An air-balanced lifting arm turns on top of a hollow post, which is to be designed here. The post stands on a base plate and ends under a bolting flange 670 mm higher; heights below are from its lower end. Four gussets on the diagonals support it up to 370 mm, and four ribs on the same diagonals fill the top 100 mm. At the back, midway between two diagonals, an air inlet socket 32 mm across enters at 460 mm. Above it a fitter's fingers must reach the rotary union on the axis, whose tube port ends 49 mm below the top; a cover shuts that access. The arm tilts the post with 2.2 kN m from any side. It works indoors in dust, and 120 are needed a year.

The moment may come from any side and a hose has to pass inside, so a round tube suits: 168 x 4.5 mm in S235, sawn to 670 mm. No machined face is needed, since plate and flange are welded to its ends.

All openings are in the back and are cut with hole saws in one jig. The socket's hole is 32.4 mm, 0.4 mm over what is welded into it. The hand hole is 80 mm, centred at 590 mm, so its upper edge lies just above the end of the union's port. Two M4 threads, 48 mm above and below its centre, hold the cover.

That hole is the weak section. With it on the stretched side, the remaining section sees about 40 MPa at 2.2 kN m, against a yield of 235, so it needs no reinforcing frame.

The part in FreeCAD (millimetres):

```python
"""Column."""

import FreeCAD as App
import Part
from FreeCAD import Vector

BASE_T = 20
COLUMN_D, COLUMN_WALL = 168, 4.5
PEDESTAL_TOP = 708
FLANGE_T = 18
COLUMN_L = PEDESTAL_TOP - FLANGE_T - BASE_T
INLET_Z = 480
INLET_D = 32
HATCH_Z = 610
HATCH_D = 80
HATCH_SCREWS = (-48, 48)
WELD_GAP = 0.4  # a cut hole is so much larger than what is welded into it


def tube(d, wall, length):
    outer = Part.makeCylinder(d / 2, length)
    return outer.cut(Part.makeCylinder(d / 2 - wall, length))


column = tube(COLUMN_D, COLUMN_WALL, COLUMN_L)
for d, z in ((INLET_D + WELD_GAP, INLET_Z), (HATCH_D, HATCH_Z), *[(4, HATCH_Z + up) for up in HATCH_SCREWS]):
    column = column.cut(Part.makeCylinder(d / 2, COLUMN_D, Vector(0, 0, z - BASE_T), Vector(0, 1, 0)))

result = column
Part.show(result)
```
